The back of a power shelf has to close a space 534.6 mm wide between its floor at z 1.2 and its cover at z 45, yet let out 36 l/s of cooling air through vents that stop a 6 mm ball. With x from the middle and z from the shelf's underside, two flexible leads pass through within x ±34, z 15 to 32. A mains inlet of 58 x 20 sits at x 140, z 23, with M3 screws 34 mm to each side, and an M5 earth stud at x 205. A connector housing hangs on four M3 screws at x ±51, z 12 and 34, and pulls with up to 100 N. The cover is screwed down with M3 at x ±54 and ±230, 6.5 mm in front of the rear face. Make 10,000 a year.

Nearly every free part of this wall becomes vent. Hexagons 5 mm across flats at 6 mm pitch leave 1 mm webs and stop the ball. Four fields hold 338 of them, 7,300 mm², so 36 l/s leaves at 5 m/s.

One 1 mm galvanised blank from a progressive die has flanges on all four edges. They stiffen it and take four rivets to the floor and two to each side wall. Pressed M3 nuts hold the housing, the inlet and the cover, so that no screw needs a spanner inside.

The side flanges are 34 mm high, centred on z 23. In each corner stays a gap 9 mm wide, 5 mm high above the flange and 4.8 mm below, which stops the 6 mm ball. Flanges 32 mm high would leave 6 mm above them, which just lets it through.

The leads get an 80 x 30 opening. Beside it a plain strip 17.5 mm wide carries the housing's screws: 25 N at 10 mm from the flange, over a section less the 4.2 mm nut hole, gives 25 x 10 / 2.2 = 114 MPa.

CAD program (CadQuery, mm):

```python
"""Rear wall."""

from math import cos, radians, sin
import cadquery as cq

WIDTH, HEIGHT, DEPTH = 537, 46, 718.5  # Open Rack V3, 1OU
T, TRAY_T = 1, 1.2  # sheet; bends have an inside radius of one thickness
INSIDE, WALL_TOP = WIDTH / 2 - TRAY_T, HEIGHT - T
SIDES = (-1, 1)
RIVET_HOLE = 3.4  # in the inner sheet, with play for the bends between
M3_CLINCH = (3, 4.2, 6.3, 1.5)
PLAY = 0.3
AXIS_Z, REAR_ROW = HEIGHT / 2, DEPTH - 6.5
REAR_RIVETS = [(REAR_ROW, AXIS_Z + s * 10) for s in SIDES]
COVER_SCREWS = [(x, REAR_ROW) for x in (-230, -54, 54, 230)]
SILL_RIVETS = [(x, REAR_ROW) for x in (-180, -60, 60, 180)]
VENT, VENT_PITCH, VENT_FIELDS = 5, 6, [(-156, 33), (79, 7), (189, 3), (236, 7)]  # hexagons; (middle, columns)
PASSAGE_W, PASSAGE_Z = 80, (8, 38)
NOSE_W = 87
NOSE_FEET = [(s * (NOSE_W / 2 + 7.5), AXIS_Z + dz) for s in SIDES for dz in (-11, 11)]
INLET_X = 140
INLET_W = 58
INLET_H = 20
INLET_EARS = 34
EARTH_X = 205


def mesh(middle, pitch, columns, rows):
    """The centres of a field of staggered holes."""
    return [(middle[0] + pitch * (i - (columns - 1 - j % 2) / 2), middle[1] + pitch * sin(radians(60)) * (j - (rows - 1) / 2))
            for j in range(rows) for i in range(columns - j % 2)]


def channel(length, depth, height):
    """A U of folded sheet along x, open to the front, with its front edges at y = 0."""
    centered = (True, False, True)
    outer = cq.Workplane("XY").box(length, depth, height, centered=centered).edges("|X and >Y").fillet(2 * T)
    inner = cq.Workplane("XY").box(length, depth - T, height - 2 * T, centered=centered).edges("|X and >Y").fillet(T)
    return outer.cut(inner)


INLET_SCREWS = [(INLET_X + s * INLET_EARS, AXIS_Z) for s in SIDES]

flange = 12.5
reach = DEPTH - flange

# the wall with its sill and top flange, and the two side flanges, high enough to stop a 6 mm ball at the corners
wall = channel(2 * INSIDE - 18, flange, WALL_TOP - TRAY_T).translate((0, reach, (TRAY_T + WALL_TOP) / 2))
sides = channel(34, flange, 2 * INSIDE).rotate((0, 0, 0), (0, 1, 0), 90).translate((0, reach, AXIS_Z))
wall = wall.union(sides)

# cable passage, inlet and earth stud
passage = cq.Sketch().rect(PASSAGE_W, PASSAGE_Z[1] - PASSAGE_Z[0]).vertices().fillet(2)
inlet = cq.Sketch().rect(INLET_W + 2 * PLAY, INLET_H + 2 * PLAY).vertices().fillet(1)
rear = cq.Workplane("XZ", origin=(0, DEPTH, 0))
wall = (
    wall
    .cut(cq.Workplane("XZ", origin=(0, DEPTH, AXIS_Z)).placeSketch(passage).extrude(T))
    .cut(cq.Workplane("XZ", origin=(INLET_X, DEPTH, AXIS_Z)).placeSketch(inlet).extrude(T))
    .cut(rear.pushPoints([(EARTH_X, AXIS_Z)]).circle(5 / 2).extrude(T))
)

# clinch nuts
wall = (
    wall
    .cut(rear.pushPoints(NOSE_FEET + INLET_SCREWS).circle(M3_CLINCH[1] / 2).extrude(T))
    .cut(cq.Workplane("XY", origin=(0, 0, WALL_TOP - T)).pushPoints(COVER_SCREWS).circle(M3_CLINCH[1] / 2).extrude(T))
)

# rivets in the sill and the side flanges
wall = (
    wall
    .cut(cq.Workplane("XY", origin=(0, 0, TRAY_T)).pushPoints(SILL_RIVETS).circle(RIVET_HOLE / 2).extrude(T))
    .cut(cq.Workplane("YZ").pushPoints(REAR_RIVETS).circle(RIVET_HOLE / 2).extrude(INSIDE + T, both=True))
)

# vents, each hexagon with a corner up
vents = (
    cq.Workplane("ZX", origin=(0, DEPTH - T, 0))
    .pushPoints([(z, x) for middle, columns in VENT_FIELDS for x, z in mesh((middle, AXIS_Z), VENT_PITCH, columns, 7)])
    .polygon(6, VENT / cos(radians(30)))
    .extrude(T)
)
result = wall.cut(vents)
```
